The floor plate of a 48 kg benchtop instrument stands on four M8 feet at ±216.5 mm in x and y from its centre, the datum (x right, y rear). Four 30 mm corner posts stand at ±235, each held by an M6 screw on its axis and M4 screws at (224.5, 240.5) and (240.5, 224.5), mirrored to each corner; no head may stand below the underside. Four 2 mm panels, 451 long, stand on edge with mid-planes 247 from the centre. From below, M6 screws enter chamber saddles at x −166 and −86, y −215 and −75, and M4 screws a heat sink at x 112 and 204, y 55 and 185. Fixed from above are valve angles, M6 at x −183 and −69, y 204.8 and 226.8, and 24 M4 fixings. Water may drip at (−162, 15), (−90, 15), (−202, 200) and (−50, 200). Indoor use; 120 a year.

Nearly everything in the instrument bolts to this plate, so it is one flat piece of 6061, 520 square and 12 thick, routed with all holes and grooves from the sheet. Strength does not set the thickness: 471 N in the middle of a 433 span gives about 4 MPa in the full section. Screws do. Heads are sunk 6.5 and leave a floor of 5.5 to clamp on, and the feet get 12 of M8 thread.

At each corner one recess of 31 takes the heads of all three screws. Grooves 2.5 wide and 3 deep locate the panels without fasteners. M4 and M6 threads run right through, so taps clear their chips. Plain holes of 6.6 under the water joints let drips out. Corners are R30, and the rims of grooves and underside holes are chamfered 0.3, the latter for the hands that lift the machine. The plate weighs about 8.6 kg; steel of this thickness would weigh 25.

The model, in build123d:

```python
"""Base."""

from build123d import *

UP = (0, 0, 1)
REAR = (0, 1, 0)
RIGHT = (1, 0, 0)
ON_FACE = (Align.CENTER, Align.CENTER, Align.MIN)
SIDES = (-1, 1)
CORNERS = [(a, b) for a in SIDES for b in SIDES]
CLEAR = {3: 3.4, 4: 4.5, 5: 5.5, 6: 6.6}
COUNTERBORE = {4: 8, 5: 10, 6: 11}
EDGE_BREAK = 0.3  # on the rims of openings that a hand meets
CASE = 500
PLATE, PLATE_T, PLATE_R, PLATE_EDGE = 520, 12, 30, 0.8
POST = 30
POST_AT = (CASE - POST) / 2
POST_PORTS = [(-10.5, 5.5), (5.5, -10.5)]
PANEL_T, PANEL_SET_BACK = 2, 2
PANEL_OUT = CASE / 2 - PANEL_SET_BACK
SLOT_W, SLOT_DEEP, PLATE_GROOVE, PANEL_PLAY = 2.5, 6, 3, 0.5
PANEL_W = CASE - 2 * (POST - SLOT_DEEP + PANEL_PLAY)
BASE_SINK, CORNER_SINK_D, CORNER_SINK_AT = 6.5, 31, 233  # heads lie sunk in the underside
FOOT_AT = 216.5
CHAMBER_X = -126
RIM_PROUD = 8
RIM_Y = -PANEL_OUT - RIM_PROUD
CHAMBER_L = 214
FLAT_AT = 77
CAP_Y = RIM_Y + CHAMBER_L
CAP_T = 18
CAP_OUT = CAP_Y + CAP_T
SADDLE_YS = (-215, -75)
SADDLE_BOLT = 40
WATER_LEG = 36
WATER_SPREAD = 40
WATER_UNION_Y = 15
DRAINS = [(CHAMBER_X + s * u, y) for u, y in ((WATER_LEG, WATER_UNION_Y), (WATER_LEG + WATER_SPREAD, 200)) for s in SIDES]  # a leaking joint drips out through the base
KF_GAP = 3.9
KF_ARM = 50
ADAPTER_L = 40
TEE_Y = CAP_OUT + ADAPTER_L + KF_GAP + KF_ARM
VALVE_W = 76
VALVE_L = 76
VALVE_Y = TEE_Y + KF_ARM + KF_GAP + ADAPTER_L + VALVE_L / 2
ANGLE_Y = 14
ANGLE_PITCH = 22
ANGLE_OUT = 19
PILOT_OUT = 25
GAS_X = CHAMBER_X + FLAT_AT + PILOT_OUT
MFC_Y = -67
MFC_FOOT_SCREWS = [(28, s * 30) for s in SIDES]
BOX_LEFT = -242
BOX_RIGHT = 30
BOX_REAR = 138
BOX_X = (BOX_LEFT + BOX_RIGHT) / 2
BOX_Y = (CAP_OUT + BOX_REAR) / 2
BOX_W = BOX_RIGHT - BOX_LEFT
BOX_L = BOX_REAR - CAP_OUT
PILLARS = [(BOX_X + a * (BOX_W / 2 - 12), BOX_Y + b * (BOX_L / 2 - 14)) for a, b in CORNERS]
PARTITION_X = 62
PARTITION_SCREWS = [(PARTITION_X - 11, y) for y in (-170, -40, 105, 225)]
GENERATOR_X, GENERATOR_Y = 158, 120
SINK_W = 100
SINK_LEG = 8
SINK_BOLTS = [(a * (SINK_W - SINK_LEG) / 2, b * 65) for a, b in CORNERS]
RAIL_X = 160
RAIL_Y = -105
RAIL_SCREW = 83
TRUNK_X = 230
TRUNK_SCREWS = (-160, 0, 160)
DECK_MOUNTS = {"24 V feed": (135, -6), "48 V feed": (135, 12), "door mount": (20, -150)}
DECK_BONDS = {"rail": (112, -42), "front": (196, -228), "left": (-230, 180), "right": (232, -202), "top": (200, -196), "chamber": (-228, -150)}
BASE_BOLTS = [(CHAMBER_X + s * SADDLE_BOLT, y) for y in SADDLE_YS for s in SIDES]
ANGLE_BOLTS = [(CHAMBER_X + a * (VALVE_W / 2 + ANGLE_OUT), VALVE_Y + ANGLE_Y + b * ANGLE_PITCH / 2) for a, b in CORNERS]


def at(point, way=UP, across=None):
    """The place at point whose z axis points along way."""
    return Plane(origin=point, x_dir=across or (REAR if way[0] else RIGHT), z_dir=way).location


def drill(points, way, d, depth):
    """Holes in the part being built, entering at points along way."""
    with Locations(*[at(p, way) for p in points]):
        Cylinder(d / 2, depth, align=ON_FACE, mode=Mode.SUBTRACT)


def counterbore(points, way, m, sink, depth):
    drill(points, way, CLEAR[m], depth)
    drill(points, way, COUNTERBORE[m], sink)


def case_plate(groove_from):
    """The plate's blank, with the four grooves for the panels."""
    with BuildPart() as plate:
        with BuildSketch():
            RectangleRounded(PLATE, PLATE, PLATE_R)
        extrude(amount=PLATE_T)
        chamfer(plate.edges().filter_by(Plane.XY), PLATE_EDGE)
        with BuildSketch(Plane.XY.offset(groove_from)):
            with PolarLocations(PANEL_OUT - PANEL_T / 2, 4):
                SlotCenterToCenter(PANEL_W + 2 * PANEL_PLAY, SLOT_W, rotation=90)
        extrude(amount=PLATE_GROOVE, mode=Mode.SUBTRACT)
    return plate.part


with BuildPart() as base:
    add(case_plate(PLATE_T - PLATE_GROOVE))
    drill([(a * CORNER_SINK_AT, b * CORNER_SINK_AT, 0) for a, b in CORNERS], UP, CORNER_SINK_D, BASE_SINK)
    drill([(a * POST_AT, b * POST_AT, 0) for a, b in CORNERS], UP, CLEAR[6], PLATE_T)
    drill([(a * (POST_AT + x), b * (POST_AT + y), 0) for a, b in CORNERS for x, y in POST_PORTS], UP, CLEAR[4], PLATE_T)
    counterbore([(x, y, 0) for x, y in BASE_BOLTS], UP, 6, BASE_SINK, PLATE_T)
    counterbore([(GENERATOR_X + x, GENERATOR_Y + y, 0) for x, y in SINK_BOLTS], UP, 4, BASE_SINK, PLATE_T)
    drill([(x, y, 0) for x, y in DRAINS], UP, CLEAR[6], PLATE_T)
    drill([(a * FOOT_AT, b * FOOT_AT, 0) for a, b in CORNERS], UP, 8, PLATE_T)  # M8 through
    drill([(x, y, 0) for x, y in ANGLE_BOLTS], UP, 6, PLATE_T)  # M6 through
    deck_screws = PILLARS + PARTITION_SCREWS + [(GAS_X + x, MFC_Y + y) for x, y in MFC_FOOT_SCREWS]
    deck_screws += [(RAIL_X, RAIL_Y + s * RAIL_SCREW) for s in SIDES] + [(TRUNK_X, y) for y in TRUNK_SCREWS] + [*DECK_MOUNTS.values(), *DECK_BONDS.values()]
    drill([(x, y, 0) for x, y in deck_screws], UP, 4, PLATE_T)  # M4 through
    underside, *_, deck = base.faces().sort_by(Axis.Z)
    grooves = deck.inner_wires().sort_by(SortBy.LENGTH)[-4:]
    chamfer([edge for rim in underside.inner_wires() + grooves for edge in rim.edges()], EDGE_BREAK)

result = base.part
```
